A robot's base turns 370°, so its end stop has to be pushed along a slot before it holds. Please design the sliding piece.

Heights are from the slot's floor. The slot, in an iron casting, is 46 wide, 254 long and 20 deep, with R10 corners. A steel cover lies on top from 20 to 29.5, with its own slot 38 wide and 196 long on the same centre. The piece slides 79 mm either way from the middle, then bears on the slot's end. It must not lift out.

It carries a polyurethane bush, 31.5 bore, 56 outside and 22 long, stretched on with its underside at 35. A steel lug passing at heights 36 to 55 pushes the bush along the slot with up to 45 kN. Slurry and dust get in. We need 300 a year.

The piece is a captive block with a peg standing up through the cover.

The slot is 254 long and the travel 2 × 79, which leaves a block 96 long. It is 45.7 wide and 19.7 high, so it has 0.3 mm of play in the slot and under the cover. Its R10 corners match the slot's. The push lands about 45 mm up and tries to tip the block; the cover holds it down along that length.

Slurry and dust fall in through the cover's slot. The last 29 mm at each end of the casting's slot lie under solid cover, so with closed ends what the block pushes there can't get out, and packed dirt stops it short of its 79 mm. The casting's designer is therefore asked for a 12 mm hole out through the middle of each end of the slot, level with the floor, so that the slot drains and can be rinsed at each service. That leaves about 390 mm² of flat end to bear on, at 115 N/mm², which the iron carries. Until the casting has both holes, slurry and dust are not dealt with.

The peg is 36 in diameter, 1 mm clear of the cover's slot on each side. At 35 it steps down to 32, which gives the bush a shoulder to sit on and stretches it by 0.5. A 1 mm chamfer at the top helps it on.

At the peg's root the lever is 45.5 − 19.7 = 25.8 mm, so bending is 45,000 × 25.8 / 4,580 = 253 N/mm². Mild steel this thick would yield at 215, so it is 42CrMo4, milled in one piece from bar and blackened.

The part in build123d (millimetres):

```python
"""Trailing stop."""

from build123d import *

LEAD = 0.5
STOP_PEG = 36
STOP_BLOCK, STOP_CORNER, STOP_PLAY, STOP_HEIGHT = (46, 96, 20), 10, 0.3, 57
STOP_SLEEVE = (32, 56, 22)  # the buffer on its peg: bore, outside, length


def stepped(start, *steps, lead=LEAD):
    """A line of diameters from a height on, each (diameter, up to), chamfered at both ends; a negative lead suits a bore."""
    points = []
    for d, end in steps:
        points += [(d / 2, start), (d / 2, end)]
        start = end
    (r0, z0), (r1, z1) = points[0], points[-1]
    return [(r0 - lead, z0), (r0, z0 + abs(lead)), *points[1:-1], (r1, z1 - abs(lead)), (r1 - lead, z1)] if lead else points


def solid(start, *steps, lead=LEAD):
    return [(0, start), *stepped(start, *steps, lead=lead), (0, steps[-1][1])]


def outline(points):
    """A sketch through corners (x, y), or (x, y, radius) where the corner is rounded."""
    with BuildSketch() as sketch:
        Polygon(*[p[:2] for p in points], align=None)
        for x, y, *radius in points:
            if radius:
                fillet(sketch.vertices().sort_by_distance((x, y, 0))[0], radius[0])
    return sketch.sketch


def turn(profile, on=Plane.XY, mode=Mode.ADD):
    """Revolves a half section of (radius, height) about the plane's normal."""
    return revolve(Plane(on.origin, on.x_dir, -on.y_dir) * outline(profile), Axis(on.origin, on.z_dir), mode=mode)


def pad(sketch, z0, z1, on=Plane.XY, mode=Mode.ADD, taper=0):
    """Extrudes a sketch from one height over the plane to another."""
    return extrude(on.offset(z0) * sketch, z1 - z0, taper=taper, mode=mode)


def rods(d, z0, z1, on=Plane.XY, spots=((0, 0),), mode=Mode.ADD):
    with BuildSketch() as circles:
        with Locations(*spots):
            Circle(d / 2)
    return pad(circles.sketch, z0, z1, on, mode)


width, length, height = STOP_BLOCK
with BuildPart() as stop:
    with BuildSketch():
        RectangleRounded(width - STOP_PLAY, length, STOP_CORNER)
    extrude(amount=height - STOP_PLAY)
    rods(STOP_PEG, 0, STOP_HEIGHT - STOP_SLEEVE[2])
    turn(solid(0, (STOP_SLEEVE[0], STOP_HEIGHT), lead=1))

result = stop.part
```
